Three rocking axle beams of a 1,200 kg transport vehicle each swing on a short fixed shaft that stands out from a frame wall. Design that shaft; 900 a year are needed.

Distances count from the wall's face.
- Wall: 8 mm steel with a 25 H7 hole and four M8 threads on a 74 mm circle.
- Beam: two plain bushes, bore 40 mm, with collars. The pack reaches from 15 to 55 mm.
- A ground thrust ring, 5 mm thick and 56 mm across, stands at 10 to 15 mm. Its 40.1 mm bore has a 4 mm chamfer toward the wall.
- A 56 mm washer with one M8 screw keeps the beam on, with 0.2 mm end play.
- Motion: 3 degrees each way.
- Load: 7 kN upward at 35 mm, together with 540 N m about the vertical when a wheel strikes a floor step.
- Dry indoor use, no greasing.

Bending at the root settles this shaft. The 7 kN acts 25 mm from the flange's face and adds 175 N m at right angles to the 540, so the root sees 570 N m. On a 40 mm journal that is 91 MPa. Heat-treated 42CrMo4 leaves a wide margin for fatigue and for the notch at the shoulder.

The root has a 4 mm radius. The thrust ring's chamfer clears it, and the ring gives the inner bush a flat face.

The shaft is turned in one piece with its 90 x 10 mm flange, which spreads the moment over the wall. Four 9 mm holes take the M8 screws, whose heads clear the ring. A 7 mm spigot centres the flange and stays inside the 8 mm wall.

The journal is 39.96 mm, a running fit in the bushes, and ends at 55.2 mm. The washer therefore tightens on the shaft and leaves the 0.2 mm play. Its M8 thread is 18 mm deep.

CAD program (build123d, mm):

```python
"""Pivot stub."""

import math
from build123d import *

WALL_T = 8
STUB_D, STUB_ROOT_R, STUB_SPIGOT_D, STUB_FLANGE_D, STUB_FLANGE_T, STUB_PCD, STUB_FIT = 40, 4, 25, 90, 10, 74, 0.04  # a wheel at a floor step bends the root with 91 MPa
THRUST_T = 5
BUSH_FLANGE_T = 2
BOSS_L = 36
END_PLAY = 0.2
BOSS_Z = STUB_FLANGE_T + THRUST_T + BUSH_FLANGE_T
STUB_END = BOSS_Z + BOSS_L + BUSH_FLANGE_T + END_PLAY
PITCH = {3: 0.5, 4: 0.7, 5: 0.8, 6: 1, 8: 1.25}
FREE = {3: 3.4, 4: 4.5, 5: 5.5, 6: 6.6, 8: 9}  # clearance holes
TAP_DRILL = {3: 2.5, 4: 3.3, 5: 4.2, 6: 5, 8: 6.8}
LEAD_IN = 0.5
HIGH = (Align.CENTER, Align.CENTER, Align.MAX)
CUT = Mode.SUBTRACT


def polar(r, angle):
    return r * math.cos(math.radians(angle)), r * math.sin(math.radians(angle))


def circle_of(pcd, count, start=0, at=(0, 0)):
    return [(at[0] + x, at[1] + y) for x, y in (polar(pcd / 2, start + 360 * k / count) for k in range(count))]


def bored(places, d, depth):
    """Holes from each place along its -z."""
    with Locations(*places):
        Cylinder(d / 2, depth, align=HIGH, mode=CUT)


def tapped(places, d, depth):
    """Blind threads; the drill goes three pitches further."""
    bored(places, d, depth)
    bored(places, TAP_DRILL[d], depth + 3 * PITCH[d])


def on(points, z, turned=False):
    return [Pos(x, y, z) * Rot(180 * turned, 0, 0) for x, y in points]


def profile(*points):
    """Half section of a round piece from (diameter, z) or (diameter, z, chamfer)."""
    with BuildSketch(Plane.XZ) as half:
        with BuildLine():
            Polyline(*[(p[0] / 2, p[1]) for p in points], close=True)
        make_face()
        for d, z, size in (p for p in points if len(p) == 3):
            chamfer(half.vertices().sort_by_distance((d / 2, z, 0))[0], size)
    return half.sketch


STUB_SPOTS = circle_of(STUB_PCD, 4, 45)

d, spigot = STUB_D - STUB_FIT, STUB_SPIGOT_D - STUB_FIT  # f7 in the bushes and in the wall
with BuildPart() as stub:
    revolve(profile((0, 1 - WALL_T), (spigot, 1 - WALL_T, 1), (spigot, 0), (STUB_FLANGE_D, 0, LEAD_IN), (STUB_FLANGE_D, STUB_FLANGE_T, LEAD_IN), (d, STUB_FLANGE_T), (d, STUB_END, 1), (0, STUB_END)), Axis.Z)
    fillet(stub.edges().filter_by_position(Axis.Z, STUB_FLANGE_T, STUB_FLANGE_T).sort_by(SortBy.LENGTH)[0], STUB_ROOT_R)
    bored(on(STUB_SPOTS, STUB_FLANGE_T), FREE[8], STUB_FLANGE_T)
    tapped([Pos(0, 0, STUB_END)], 8, 18)

result = stub.part
```
